- This is the inner bone of a robot finger's outer segment. It joins the hinge, two link pins and the fingertip shell.
- Datum: hinge axis; x toward the tip, z toward the pad.
- Hinge: a bronze bearing sleeve, 4 mm outside, between finger cheeks 8.4 mm apart, with a 1 mm washer on each side.
- A coupling link 3 mm thick ends on a 2 mm pin at (−6.56, −2.13). It swings through about 100° relative to this part.
- A spring bar hangs beside the part on a 2 mm pin at (−0.86, −4.42).
- The shell has a 5 mm bore along x, centred at z = −3 and open from x = 5.3 to 17.6. An M2 screw comes through it from the pad side at x = 15.1.
- The shell's heel leaves a hollow 10.6 mm wide with its floor at z = −6.8.
- Load: 70 N at a tip 49.3 mm out, which puts about 900 N on the coupling pin.
- 2,000 a year.

With 70 N at the tip, bending where the shell begins is the hard case, so the material is 7075-T6, milled and anodised.

The body is 6.3 mm wide, which fits between cheeks and washers with 0.05 mm a side. A slot of 3.2 mm takes the coupling link and leaves two ears of 1.55 mm. On them the 2 mm pin presses with 900 / (2 × 2 × 1.55) = 145 MPa. The hinge eye has a 3.1 mm radius round its 4 mm bore, into which the bronze sleeve is pressed.

Forward, the body ends in a round spigot of 4.9 mm, reaching to x = 17.3 in the shell's bore. At its root the stress is 70 × 44 / 11.5 mm³ = 267 MPa. An M2 thread through the spigot takes the shell's screw, so one screw holds the shell against pull and twist.

Slot, pivots and spigot are cut from different sides. The lowest edge stays about 0.5 mm above the heel's floor.

The model, in build123d:

```python
"""Distal skeleton."""

import math
from collections import namedtuple
from build123d import *

PX = (1, 0, 0)
PY = (0, 1, 0)
NY = (0, -1, 0)
PZ = (0, 0, 1)
NZ = (0, 0, -1)
SCREW_D = 2.845  # No. 4-40 UNC, not used in this part
PITCH = {1.6: 0.35, 2: 0.4, 2.5: 0.45, SCREW_D: 0.635, 3: 0.5}
RUN = 0.05
LEAD_IN = 0.3
PIN_D = 2


def polar(centre, radius, angle):
    return centre[0] + radius * math.cos(math.radians(angle)), centre[1] + radius * math.sin(math.radians(angle))


DISTAL_RISE = 7
LINK_ARM = 6.9
LINK_ANGLE = 205
LINK_T = 3
WASHER_T = 1
HOUSING_GAP = 8.4
DRAW_ARM = 4.5
DRAW_ANGLE = 266
SKELETON_W, SKELETON_GAP, SKELETON_EYE_R, SKELETON_BACK, SPACER_D = HOUSING_GAP - 2 * (WASHER_T + RUN), LINK_T + 0.2, 3.1, -5.8, 4
SHELL_REAR = 5.3
SPIGOT_D, SPIGOT_Z, SPIGOT_END, SHELL_SCREW_X = 5, -3, 17.3, 15.1
Bore = namedtuple("Bore", "at along d depth kind sink blind", defaults=("drill", 0, False))


def pilot_depth(bore):
    return bore.depth + (3 * PITCH[bore.d] if bore.kind == "tap" else 0.6 if bore.kind == "ream" else 0)


def pilot_d(bore):
    return round(20 * (bore.d - (PITCH[bore.d] if bore.kind == "tap" else 0.15 if bore.kind == "ream" else 0))) / 20


def peg(at, along, d, length, mode=Mode.ADD):
    with Locations(Plane(at, z_dir=along)):
        Cylinder(d / 2, length, align=(Align.CENTER, Align.CENTER, Align.MIN), mode=mode)


def drill(bores):
    for b in bores:
        peg(b.at, b.along, b.d, b.depth, Mode.SUBTRACT)
        if b.blind:
            peg(b.at, b.along, pilot_d(b), pilot_depth(b), Mode.SUBTRACT)
        if b.sink:
            with Locations(Plane(b.at, z_dir=b.along)):
                Cone(b.sink / 2, 0, b.sink / 2, align=(Align.CENTER, Align.CENTER, Align.MIN), mode=Mode.SUBTRACT)


def panel(xs, ys, radius):
    with BuildSketch() as sketch:
        with Locations((sum(xs) / 2, sum(ys) / 2)):
            RectangleRounded(abs(xs[1] - xs[0]), abs(ys[1] - ys[0]), radius)
    return sketch.sketch


def lobes(circles):
    """Tangents and arcs round circles (x, y, r), anticlockwise; r < 0 is a hollow, r = 0 a corner."""
    normals = [math.degrees(math.atan2(b[1] - a[1], b[0] - a[0]) - math.acos((a[2] - b[2]) / math.dist(a[:2], b[:2]))) for a, b in zip(circles, [*circles[1:], circles[0]])]
    with BuildSketch() as sketch:
        with BuildLine():
            for k, (c, following) in enumerate(zip(circles, [*circles[1:], circles[0]])):
                come, go = normals[k - 1], normals[k]
                if c[2]:
                    turn = (go - come) % 360 if c[2] > 0 else -((come - go) % 360)
                    ThreePointArc(*(polar(c, c[2], come + turn * f) for f in (0, 0.5, 1)))
                Line(polar(c, c[2], go), polar(following, following[2], go))
        make_face()
    return sketch.sketch


def raise_z(sketch, z0, z1, mode=Mode.ADD):
    extrude(Plane.XY.offset(z0) * sketch, z1 - z0, dir=PZ, mode=mode)


def across_y(sketch, width, mode=Mode.ADD):
    extrude(Plane.XZ.offset(width / 2) * sketch, width, dir=PY, mode=mode)


def cross_bore(at, width, d, kind="ream"):
    return Bore((at[0], width / 2, at[1]), NY, d, width, kind, (d + LEAD_IN) * (kind == "ream"))


SKELETON_PIN, SKELETON_DRAW_PIN = polar((0, 0), LINK_ARM, LINK_ANGLE - DISTAL_RISE), polar((0, 0), DRAW_ARM, DRAW_ANGLE - DISTAL_RISE)
SKELETON_BORES = [cross_bore((0, 0), SKELETON_W, SPACER_D), *(cross_bore(at, SKELETON_W, PIN_D) for at in (SKELETON_PIN, SKELETON_DRAW_PIN)),
                  Bore((SHELL_SCREW_X, 0, SPIGOT_Z + SPIGOT_D / 2), NZ, 2, SPIGOT_D, "tap")]

root = [(SHELL_REAR, SKELETON_BACK, 0), (SHELL_REAR, 1.8, 0)]
with BuildPart() as skeleton:
    across_y(lobes([(0, 0, SKELETON_EYE_R), (*SKELETON_PIN, 2.2), (*SKELETON_DRAW_PIN, 1.9), *root]), SKELETON_W)
    raise_z(panel((-14, 3.8), (-SKELETON_GAP / 2, SKELETON_GAP / 2), 1.55), -10, 10, Mode.SUBTRACT)
    peg((SHELL_REAR, 0, SPIGOT_Z), PX, SPIGOT_D - 0.1, SPIGOT_END - SHELL_REAR)
    chamfer(skeleton.faces().sort_by(Axis.X)[-1].edges(), LEAD_IN)
    drill(SKELETON_BORES)

result = skeleton.part
```
